A sheet steel hood over a header's chain drive is held at its front by two M10 bolts, on which it can also tip forward. This part carries one such bolt from a 33.7 mm steel tube that runs across the machine. Taking the bolt's axis as datum, the tube's centre lies 15 mm behind it and 44 mm below. The hood's front wall stands 16 mm behind the bolt and reaches down to 14 mm below it. The hood weighs about 12 kg, but someone may lean on it, so allow 500 N at the bolt, down or fore and aft. Two are fitted to each machine, making 300 a year, outdoors.

The hood needs a fixed eye close in front of its wall, so the lug is a flat plate standing across the tube. It is laser cut from 5 mm S235, welded on and painted; nothing has to be bent or machined.

The eye has a 14 mm radius round an 11 mm hole. That leaves 8.5 mm of metal round the bolt and 2 mm to the hood's wall; at the wall's lower edge the gap is 0.6 mm.

Below the eye the plate runs down to a saddle cut to the tube's own 33.7 mm diameter. The saddle covers about 80 degrees of the tube, from its top round to the front. It locates the lug for welding and gives a seam some 24 mm long on each face.

Just above the tube the plate is about 24 mm wide. A 500 N push at the bolt, 27 mm higher, bends it with 28 MPa.

The model, in CadQuery:

```python
"""Crossbar lug."""

import cadquery as cq

CLEAR = {8: 9, 10: 11, 12: 13.5, 24: 24.5}
BAR_Y = 177
Z_BAR = 423
BAR_D = 33.7
HOOD_PIN = (162, 467)
LUG_T = 5

bar = (BAR_Y - HOOD_PIN[0], Z_BAR - HOOD_PIN[1])

web = (
    cq.Workplane("XY")
    .polyline([(-14, 0), (-4, bar[1] + 4), (bar[0] + 3, bar[1] + 4), (14, 0)])
    .close()
    .extrude(LUG_T)
)
bar_seat = cq.Workplane("XY").center(*bar).circle(BAR_D / 2).extrude(LUG_T)
pin_hole = cq.Workplane("XY").circle(CLEAR[10] / 2).extrude(LUG_T)

lug = (
    cq.Workplane("XY")
    .circle(14)
    .extrude(LUG_T)
    .union(web)
    .cut(bar_seat)
    .cut(pin_hole)
)

result = lug
```
